- Holds a six-axis welding arm to the floor and carries the fixed end of its upright axis; 400 a year.
- Datum: floor z 0, axis at x = y = 0, x to the rear.
- Floor: four M20 anchors, 335 mm square; eight 10 mm locating holes, at (±172, ±134) and (±134, ±178).
- Reducer output, facing down at z 148: 160 mm spigot, twelve M12 on a 128 mm circle, 6 mm pin at x 42. Spent grease leaves through its middle into an M10×1 hose fitting; the 8 mm hose runs to the rear at y −20, z 87, in a bush for a 14 mm hole. Its case starts at z 158.
- Two cable trunks, 22 and 16 mm thick, roll round the axis at radii 167 and 134, z 40 to 216. Their clamp sits at (0, −150), z 24, on one M6.
- Turret skirt: 406 mm inside, from z 210; roof at z 238. A notch in its lower edge, 120° from x toward y, marks zero.
- Connector box at x 204: M6 at y ±117, z 45 and 130; cables pass within y ±100, z 38 to 136.
- A 30 mm stop pin hangs at radius 230 down to z 191. It meets a cushion made for a 20 mm lug, top at z 201, x 230.
- Loads: 3060 N·m about the axis, 3300 N·m tilting. The arm swings 12 kg at 2015 mm, at up to 206° a second.

The brief asks for a stiff stand with a ring-shaped cable room inside. I cast it in ductile iron: one sand casting gives foot, drum and central pedestal without welds, and the pattern pays at 400 a year.

The drum has 11 mm walls and ends at z 222, inside the skirt and 16 mm under the roof. The pedestal is at most 208 mm across, which leaves 22 mm to the inner trunk. Its wall grows from about 12.5 mm at the root to 21 mm at the top, so that the iron freezes upward toward the riser.

The reducer sits 6 mm deep on a plate that is 20 mm thick under the screw heads. Each M12 takes 3060 / (0.064 × 12) = 4.0 kN. Tilting over a corner pulls the opposite anchor with at most 3300 / 0.474 = 7.0 kN.

When the drive presses against it, the stop sees 3060 / 0.23 = 13.3 kN, 32 mm out from the drum's wall. A root 36 mm wide and 28 mm high would bend at 13,300 × 32 / 6050 = 70 MPa there; twist adds to that, but ductile iron has room for it. It would have none for a run into the stop at full speed: the payload alone, at 7.2 m/s, brings 315 J, and over the 5 mm of cushion beside the lug that is 63 kN on average and 330 MPa, where common grades yield at 250 to 320 MPa. So the root is 80 mm wide: 63 kN bends it at 63,000 × 32 / 29,900 = 67 MPa, and twist adds about 85 MPa of shear. The lug on top, 20 mm thick for the cushion and 46 mm long, bends at 63,000 × 8 / 3070 = 164 MPa.

The arm's own mass makes it worse: some 80 kg at about 1.1 m add 630 J, and 945 J over 5 mm are 189 kN and 490 MPa in the lug. No base cures that behind this cushion. So the stop still bends in such a crash: the fence must stand clear of the full circle of arm and torch, and a base that was struck so is replaced. The lead engineer has to choose whether it stays so. A cushion that gives 15 mm at an even force, as a crushable one does, would bring it down to 945 / 0.015 = 63 kN, which root and lug bear. Rubber pushes harder the further it gives, and ends at about twice the mean: over 15 mm that is 126 kN and 330 MPa in the lug, so it would have to give 30 mm. Either costs the axis a few degrees of its range at each end. The drum's 11 mm wall behind the root takes the same moment and isn't calculated for 63 kN; it may bend first, so that sum comes before the choice.
 The foot stands on four milled corner pads, so the middle can't rock on an uneven plate.

The model, in build123d:

```python
"""Base."""

import math
from collections import namedtuple
from functools import cache
from build123d import *

STOCK = 2.5                             # on faces that are machined
DRAFT = 1.2
PITCH = {3: 0.5, 4: 0.7, 5: 0.8, 6: 1, 8: 1.25, 10: 1.5, 12: 1.75, 20: 2.5}
CLEAR = {3: 3.4, 4: 4.5, 5: 5.5, 6: 6.6, 8: 9, 10: 11, 12: 13.5}


def disc(d, a=0, b=0):
    return [(a, b, d / 2)]


def corners(*points):
    """The outline of a polygon whose corners (a, b, radius) are rounded."""
    points = [(*p, 0)[:3] for p in points]
    if sum(p[0] * q[1] - q[0] * p[1] for p, q in zip(points, points[1:] + points[:1])) < 0:
        points.reverse()
    circles = []
    for before, (a, b, r), after in zip(points[-1:] + points, points, points[1:] + points[:1]):
        back, ahead = (Vector(p[0] - a, p[1] - b).normalized() for p in (before, after))
        turn = ahead.cross(back).Z
        centre = Vector(a, b) + (back + ahead) * (r / abs(turn) if r else 0)
        circles.append((centre.X, centre.Y, math.copysign(r, turn) if r else 0))
    return circles


def oblong(a0, a1, b0, b1, r=0):
    return corners((a0, b0, r), (a1, b0, r), (a1, b1, r), (a0, b1, r))


def ring(pcd, count, start=0, a=0, b=0):
    turns = [math.radians(start + 360 * k / count) for k in range(count)]
    return [(a + pcd / 2 * math.cos(t), b + pcd / 2 * math.sin(t)) for t in turns]


def polar(r, angle, a=0, b=0):
    return ring(2 * r, 1, angle, a, b)[0]


def grid(across, up):
    return [(a, b) for a in across for b in up]


def bends(circles):
    """Each circle of an outline with the angles at which the outline meets and leaves it."""
    leave = [math.atan2(q[1] - p[1], q[0] - p[0]) - math.acos((p[2] - q[2]) / math.dist(p[:2], q[:2]))
             for p, q in zip(circles, circles[1:] + circles[:1])]
    return [(a, b, r, t0, t0 + ((t1 - t0) % math.tau if r >= 0 else -((t0 - t1) % math.tau)))
            for (a, b, r), t0, t1 in zip(circles, leave[-1:] + leave, leave)]


def sketch(circles):
    if len(circles) == 1:
        return Face(Wire.make_circle(circles[0][2], Plane(circles[0][:2])))
    arcs = [[Vector(a + r * math.cos(t), b + r * math.sin(t)) for t in (t0, (t0 + t1) / 2, t1)] for a, b, r, t0, t1 in bends(circles)]
    edges = []
    for arc, following in zip(arcs, arcs[1:] + arcs[:1]):
        if (arc[0] - arc[1]).length > 1e-5:
            edges.append(Edge.make_three_point_arc(*arc))
        if (arc[2] - following[0]).length > 1e-5:
            edges.append(Edge.make_line(arc[2], following[0]))
    return Face(Wire(edges))


def spot(axis, level, a=0, b=0):
    return Vector({"X": (level, a, b), "Y": (a, level, b), "Z": (a, b, level)}[axis[-1]])


def sign(side):
    return -1 if side[0] == "-" else 1


def facing(side, level, a=0, b=0):
    """The place at that spot whose z points to the side named, such as "-Y"."""
    return Location(Plane(spot(side, level, a, b), x_dir=spot(side, 0, 1, 0), z_dir=spot(side, sign(side))))


def pad(axis, circles, start, end, draft=0, mode=Mode.ADD, edge=0):
    """Extrudes an outline from one level to another; it narrows by the draft, and its far edge may be rounded."""
    along = spot(axis, math.copysign(1, end - start))
    face = Pos(spot(axis, start)) * ({"X": Plane.YZ, "Y": Plane.XZ, "Z": Plane.XY}[axis] * sketch(circles))
    with BuildPart() as feature:
        extrude(face if face.normal_at().dot(along) > 0 else -face, abs(end - start), taper=draft)
        if edge:
            fillet(feature.faces().sort_by(Axis((0, 0, 0), along))[-1].edges(), edge)
    return feature.part if mode == Mode.PRIVATE else add(feature.part, mode=mode)


def cut(axis, circles, start, end, draft=0, edge=0):
    pad(axis, circles, start, end, draft, Mode.SUBTRACT, edge)


def spun(axis, profile, a=0, b=0, mode=Mode.ADD):
    """Revolves a profile of corners (diameter, level[, rounding]) about an axis through (a, b)."""
    place = facing("+" + axis, 0, a, b)
    section = place * (Plane.XZ * sketch(corners(*[(d / 2, *rest) for d, *rest in profile])))
    return revolve(section, Axis(place.position, spot(axis, 1)), mode=mode)


def tube(bore, d, start, end):
    return [(bore, start), (d, start), (d, end), (bore, end)]


def pierce(axis, d, spots, start, end):
    add([Solid.make_cylinder(d / 2, abs(end - start), Plane(spot(axis, min(start, end), *s), z_dir=spot(axis, 1))) for s in spots], mode=Mode.SUBTRACT)


def blend(piece, radius, within=lambda middle: True):
    """Rounds the edges along which the last feature met the piece."""
    fillet([edge for edge in piece.edges(Select.NEW) if within(edge @ 0.5)], radius)


Facing = namedtuple("Facing", "name side level outline high", defaults=[6])                     # an open face
Pocket = namedtuple("Pocket", "name side top floor outline band tool", defaults=[None, 18])     # band: the width of metal inside its wall
Seat = namedtuple("Seat", "name side top floor d at band lead", defaults=[(0, 0), 5, 0.8])      # a round H7 seat with its lead-in
LeadIn = namedtuple("LeadIn", "name side top d at lead", defaults=[(0, 0), 0.8])                # of a seat that is bored from its other end
InLine = namedtuple("InLine", "name side top floor d at", defaults=[(0, 0)])                    # a roughed bore, finished H7 in one set-up with its mate
Spigot = namedtuple("Spigot", "name side top floor d around")                                   # stands on the axis; around: the diameter that is cleared
Drilled = namedtuple("Drilled", "name side top d depth spots")
Sunk = namedtuple("Sunk", "name side top d depth spots")                                        # flat bottom
Reamed = namedtuple("Reamed", "name side top d depth spots")
Tapped = namedtuple("Tapped", "name side top d depth spots pitch", defaults=[None])
Plunged = namedtuple("Plunged", "name side top d depth spots")                                  # by an end mill, open to one side
POINT = math.tan(math.radians(20)) / 2      # height of a 140 degree drill point, in diameters


def pilot(hole):
    """Diameter and full depth of the drill that goes first."""
    if isinstance(hole, Tapped):
        pitch = hole.pitch or PITCH[hole.d]
        return round(hole.d - pitch + 0.04, 1), hole.depth + round(3 * pitch, 1)
    return (hole.d - 0.25, hole.depth + 1) if isinstance(hole, Reamed) else (hole.d, hole.depth)


def machine(cuts):
    """Takes a list of machined features off the piece that is being built."""
    for c in cuts:
        axis, out = c.side[1], sign(c.side)
        if isinstance(c, Facing):
            cut(axis, c.outline, c.level, c.level + out * c.high)
        elif isinstance(c, Pocket):
            cut(axis, c.outline, c.floor, c.top + out * 0.5)
        elif isinstance(c, InLine):
            pierce(axis, c.d, [c.at], c.floor, c.top + out * 0.5)
        elif isinstance(c, Spigot):
            spun(axis, tube(c.d, c.around, c.floor, c.top + out * 0.5), mode=Mode.SUBTRACT)
        elif isinstance(c, LeadIn):
            spun(axis, [(0, c.top - out * (c.lead + 0.5)), (c.d - 1, c.top - out * (c.lead + 0.5)),
                        (c.d + 2 * c.lead + 1, c.top + out * 0.5), (0, c.top + out * 0.5)], *c.at, mode=Mode.SUBTRACT)
        elif isinstance(c, Seat):
            mouth = [(c.d, c.top - out * c.lead), (c.d + 2 * c.lead + 1, c.top + out * 0.5)] if c.lead else [(c.d, c.top + out * 0.5)]
            spun(axis, [(0, c.floor), (c.d, c.floor), *mouth, (0, c.top + out * 0.5)], *c.at, mode=Mode.SUBTRACT)
        else:
            d, depth = pilot(c)
            point = 0 if isinstance(c, (Sunk, Plunged)) else d * POINT
            steps = [(c.d, -c.depth), (d, -c.depth)] if d < c.d else []
            with BuildPart() as drill:
                spun("Z", [(0, 0.5), (c.d, 0.5), *steps, (d, -depth), (0, -depth - point)])
            with Locations([facing(c.side, c.top, *s) for s in c.spots]):
                add(drill.part, mode=Mode.SUBTRACT)


Motor = namedtuple("Motor", "frame length cap cap_length spigot pcd screw flange shaft shaft_length bearing plugs grams name seal", defaults=[None])
MOTOR_A = Motor(130, 194, 84, 34, 110, 145, 8, 14, 22, 55, (25, 52, 15),
                [((60, 0, -167), (138, 0, -167), 22), ((126, 4, -167), (126, -30, -167), 25),
                 ((126, -30, -167), (126, -52, -167), 21), ((126, -40, -167), (126, -40, -150), 16),
                 ((38, -20, -208), (100, -20, -208), 16), ((92, -20, -208), (92, -20, -186), 13)],
                12500, "AC servo motor 130 frame, 400 V 3 kW 9.55 N m 9 A, 5000 rpm at most, 24 V brake, absolute encoder, shaft oil seal", (25, 37, 5))
Cycloid = namedtuple("Cycloid",
        "d spigot spigot_length flange seat nose output length case_pcd case_screw case_count out_pcd out_screw out_count motor reach ratio grams name")
REDUCER_A = Cycloid(221, 186, 25, 25, 25, 45, 160, 55, 204, 10, 12, 128, 12, 12, MOTOR_A, 107, 145, 13900, "cycloidal reducer size 125, 1225 N m")
PLUG = 10
PLUG_PITCH = 1
DOWEL = 6


def output_spots(r, a=0, b=0):
    return ring(r.out_pcd, r.out_count, 0, a, b)


def output_dowel(r, a=0, b=0):
    return [(a + r.out_pcd / 2 - 22, b)]


FOOT, FOOT_TOP, FOOT_RELIEF, FOOT_PAD = 405, 20, 5, 76
ANCHORS = grid((-167.5, 167.5), (-167.5, 167.5))       # M20 anchor bolts on a 335 square
ANCHOR_HOLE, ANCHOR_SEAT = 22, 1.6
FOOT_PINS = [(s * a, t * b) for s in (-1, 1) for t in (-1, 1) for a, b in ((172, 134), (134, 178))]
DRUM, DRUM_TOP, DRUM_WALL = 402, 222, 11
MOTOR_1_Z = 310
SEAT_1_Z = MOTOR_1_Z - REDUCER_A.reach
OUTPUT_1_Z = SEAT_1_Z - REDUCER_A.length
PEDESTAL_TOP, PEDESTAL_UNDER = OUTPUT_1_Z + 6, OUTPUT_1_Z - 20
PEDESTAL_ROOT, PEDESTAL_HEAD = 208, 200                 # across its outside; the wall thickens upward, so the riser on top feeds its root
BOX_FRONT = 204
BOX_TOP = 155
BOX_WINDOW = oblong(-100, 100, 38, 136, 16)
BOX_SCREWS = grid((-117, 117), (45, 130))
RING_FLOOR, BOX_FLANGE = 18, 20                         # floor of the harness's room, and the flange that the box is screwed to
BOX_NECK_ROOM = oblong(-120, 120, RING_FLOOR, BOX_TOP - DRUM_WALL, 10)       # keeps the walls of the neck behind that flange even
HOSE_WAY = (-20, 87)
HOSE_BUSH = (14, 12)
STOP_LUG = 20
STOP_1_AT, STOP_1_Z = (230, 0), 201
ZERO_1_ANGLE = 120                                      # at zero the notch in the turret's skirt stands over a groove in the drum
FLOOR_CLAMP, FLOOR_CLAMP_Z = (0, -150), 24
BASE_CUTS = [
    Facing("foot pads", "-Z", 0, oblong(-205, 205, -205, 205)),
    Drilled("anchor holes", "-Z", 0, ANCHOR_HOLE, FOOT_TOP + 1, ANCHORS),
    Reamed("locating holes", "-Z", 0, 10, FOOT_TOP + 3, FOOT_PINS),
    Sunk("seats of the output screws", "-Z", PEDESTAL_UNDER - 4, 20, 4, output_spots(REDUCER_A)),
    Sunk("seat of the hose fitting", "-Z", PEDESTAL_UNDER - 4, 20, 4, [(0, 0)]),
    Facing("drum rim", "+Z", DRUM_TOP, disc(DRUM)),
    Pocket("pedestal top", "+Z", PEDESTAL_TOP + STOCK, PEDESTAL_TOP, disc(PEDESTAL_HEAD + 8), 34),
    Seat("seat of reducer 1", "+Z", PEDESTAL_TOP, OUTPUT_1_Z, REDUCER_A.output, band=None),
    Drilled("output screws", "+Z", OUTPUT_1_Z, CLEAR[12], 24, output_spots(REDUCER_A)),
    Reamed("output dowel", "+Z", OUTPUT_1_Z, DOWEL, 8, output_dowel(REDUCER_A)),
    Tapped("grease outlet of axis 1", "+Z", OUTPUT_1_Z, PLUG, 25, [(0, 0)], PLUG_PITCH),
    Tapped("stop cap screw", "+Z", STOP_1_Z, 5, 11, [STOP_1_AT]),
    Plunged("zero mark of axis 1", "+Z", DRUM_TOP, 6, 32, [polar(198.5, ZERO_1_ANGLE)]),
    Sunk("anchor seats", "+Z", FOOT_TOP, 40, ANCHOR_SEAT, ANCHORS),
    Sunk("clamp pad", "+Z", FLOOR_CLAMP_Z + STOCK, 44, STOCK, [FLOOR_CLAMP]),
    Tapped("clamp screw", "+Z", FLOOR_CLAMP_Z, 6, 9, [FLOOR_CLAMP]),
    Pocket("face for the box", "+X", BOX_FRONT + STOCK, BOX_FRONT, oblong(-145, 145, 10, 160, 10), 50),
    Tapped("box screws", "+X", BOX_FRONT, 6, 14, BOX_SCREWS),
    Drilled("way of the grease hose", "+X", 102, HOSE_BUSH[0], 26, [HOSE_WAY]),
]


def lean_in(height):
    return height * math.tan(math.radians(DRAFT))


@cache
def base_casting():
    foot, top = oblong(-FOOT / 2, FOOT / 2, -FOOT / 2, FOOT / 2, 8), DRUM_TOP + STOCK
    rim = DRUM - 2 * lean_in(top - FOOT_TOP)
    with BuildPart() as base:
        spun("Z", [(0, FOOT_RELIEF), (600, FOOT_RELIEF), (600, FOOT_TOP), (DRUM, FOOT_TOP, 9), (rim, top), (0, top)])
        pad("Z", foot, FOOT_RELIEF, top + 1, DRAFT, Mode.INTERSECT)
        for a, b in grid((-1, 1), (-1, 1)):
            pad("Z", oblong(a * FOOT_PAD, a * FOOT / 2, b * FOOT_PAD, b * FOOT / 2, 8), FOOT_RELIEF, -STOCK, 3)
        pad("Z", oblong(100, BOX_FRONT + STOCK + 2, -134, 134, 6), FOOT_TOP - 4, BOX_TOP, DRAFT, edge=3)
        blend(base, 2.5, lambda p: p.X < 190)
        cut("X", oblong(-150, 150, 0, 170), BOX_FRONT + STOCK, BOX_FRONT + 10)
        pad("Y", corners((190, 160), (244, 160, 5), (244, 188, 2), (190, 188)), -40, 40)       # stop of axis 1, its root wide enough for 63 kN
        pad("Y", corners((190, 186), (244, 186), (244, STOP_1_Z, 2), (190, STOP_1_Z)), -STOP_LUG / 2, STOP_LUG / 2)
        # the ring-shaped room in which the harness rolls, round the pedestal of reducer 1
        spun("Z", [(PEDESTAL_ROOT, RING_FLOOR, 8), (DRUM - 2 * DRUM_WALL, RING_FLOOR, 8), (rim - 2 * DRUM_WALL, top + 1), (0, top + 1),
                   (0, PEDESTAL_TOP + STOCK), (PEDESTAL_HEAD, PEDESTAL_TOP + STOCK, 2)], mode=Mode.SUBTRACT)
        spun("Z", [(0, -5), (188, -5), (160, PEDESTAL_UNDER - STOCK, 4), (0, PEDESTAL_UNDER - STOCK)], mode=Mode.SUBTRACT)
        cut("X", BOX_WINDOW, BOX_FRONT + 10, 150)
        cut("X", BOX_NECK_ROOM, 125, BOX_FRONT - BOX_FLANGE, edge=6)
        pad("Z", disc(38, *FLOOR_CLAMP), 17, FLOOR_CLAMP_Z + STOCK, 5)
    return base.part


casting = base_casting()
cuts = BASE_CUTS

with BuildPart() as piece:
    add(casting)
    machine(cuts)

result = piece.part
```
